This is the web that carries bending in the outer wing panel of a 13.8 kg drone. x runs outward from the panel's root face, y forward from the joiner's axis, z up from the chord plane.

The joiner is a 20 mm square tube that reaches x = 148; your part is bonded along its front face. A 3 mm plywood doubler goes on the front of yours from x = 110 to 440. The root rib ends at x = 6 and the tip's plug starts at 963. Near y = 12 the skins' inner faces are at z = 24 and -8.5 at the root, and at 18 and -6 at the tip end. Ribs 3 mm thick meet the back at x = 200, 331, 540 and 760, with tabs 8 mm high centred on z = 7 - x/500.

At 3 g the panel lifts 128 N, spread by chord: 39 N m at x = 200, 19 N m at x = 440. The bonded skins help. Quantity: 300 a year.

Bending falls quickly towards the tip, so one flat web of constant thickness will do if the doubler covers the inner part. I cut it by laser from 4 mm plywood. That is light, bonds to skins, ribs and joiner, and needs no tool for the taper.

- It runs from x = 6.1 to 962 and fills the depth between the skins, about 32 mm at the root and 24 mm at the end.
- At x = 440, where the doubler stops, it is 28 mm deep: 19,000 / (4 x 28² / 6) = 36 MPa if it worked alone. That is close to plywood's strength, so the skins' share must be shown by a load test.
- Four slots of 3.2 x 8.2 mm take the ribs' tabs, within about 1 mm of the neutral line.
- Eight 40 x 9 mm windows lighten the outer part, from x = 492. On the neutral line they would cost only (9/28)³, about 3% of the stiffness; they lie about 1 mm below it, which makes it 4%, rising to 6% at the outermost. The inner part stays solid.

The part in CadQuery (millimetres):

```python
"""Main spar, drawn flat: x is the panel's x, y is the panel's height z, and z points aft from the middle of the thickness, which lies 12.1 mm ahead of the joiner's axis."""

import math
import cadquery as cq

GLUE = 0.1  # bond line
WING_FOIL = ((0.065, 0.30, 0.19), (0.04, 0.25, 0.055))
CURVED = 0.6  # share of the chord ahead of the straight part
EDGE = 1.2
PANEL = 975
OUTER = ((0, 86, 256), (PANEL, 86, 186))
WING_SKIN = 1.0
JOINER = 20
PLY, THIN_PLY, THICK_PLY = 4, 3, 6
PANEL_RIBS, RIB_TAB = (200, 331, 540, 760), 8
TIP_PLUG = 12


def bezier(points, t):
    return [sum(math.comb(3, k) * t**k * (1 - t) ** (3 - k) * p[i] for k, p in enumerate(points)) for i in (0, 1)]


def on_bezier(points, axis, value):
    """The other coordinate of the point on a cubic that has that value on that axis."""
    low, high = (0, 1) if points[3][axis] > points[0][axis] else (1, 0)
    for _ in range(40):
        middle = (low + high) / 2
        low, high = (middle, high) if bezier(points, middle)[axis] < value else (low, middle)
    return bezier(points, low)[1 - axis]


def steps(start, end, count):
    return [start + (end - start) * k / count for k in range(count + 1)]


def station(plan, x):
    (x0, le0, chord0), (x1, le1, chord1) = plan
    share = (x - x0) / (x1 - x0)
    return le0 + (le1 - le0) * share, chord0 + (chord1 - chord0) * share


def flank(le, chord, form, inset=0):
    """Points (y, height) of one flank: a cubic from the nose, then the end of its straight part, cut short ahead of the trailing edge."""
    nose, crest, slope = form
    line = lambda ahead: (le - chord + ahead, EDGE + slope * ahead - inset * math.hypot(1, slope))
    return [(le - inset, 0), (le - inset, nose * chord - 1.5 * inset), line((1 - crest) * chord), line((1 - CURVED) * chord), line(inset)]


def skin_z(plan, forms, x, y, half, inset=0):
    """The height of a panel's upper (1) or lower (-1) surface."""
    points = flank(*station(plan, x), forms[half < 0], inset)
    (y3, z3), (y4, z4) = points[3:]
    return half * (on_bezier(points[:4], 0, y) if y > y3 else z3 + (z4 - z3) * (y - y3) / (y4 - y3))


def spar_outline(plan, forms, wall, xs, y, thickness):
    """A web that stands between the skins, with its middle at y."""
    edge = lambda x, half: (x, half * min(half * skin_z(plan, forms, x, y + side * thickness / 2, half, wall + GLUE) for side in (-1, 1)))
    return [edge(x, -1) for x in xs] + [edge(x, 1) for x in xs[::-1]]


PANEL_ENDS = (THICK_PLY + GLUE, PANEL - TIP_PLUG - 1)  # between root rib and tip
MAIN_SPAR_Y = JOINER / 2 + GLUE + PLY / 2


def neutral_z(x):
    """The line of the ribs' tabs and the windows, up to about 1 mm below the middle of the spar's depth."""
    return 7 - x / 500


pitch = (PANEL_RIBS[3] - PANEL_RIBS[2]) / 4
window_xs = [PANEL_RIBS[2] + (k - 0.5) * pitch for k in range(8)]
windows = (
    cq.Workplane("XY")
    .pushPoints([(x, neutral_z(x)) for x in window_xs])
    .rect(40, 9)
    .extrude(PLY, both=True)
    .edges("|Z")
    .fillet(4)
)

spar = (
    cq.Workplane("XY")
    .polyline(spar_outline(OUTER, WING_FOIL, WING_SKIN, steps(*PANEL_ENDS, 4), MAIN_SPAR_Y, PLY))
    .close()
    .pushPoints([(x, neutral_z(x)) for x in PANEL_RIBS])
    .rect(THIN_PLY + 2 * GLUE, RIB_TAB + 2 * GLUE)
    .extrude(PLY / 2, both=True)
)

result = spar.cut(windows)
```
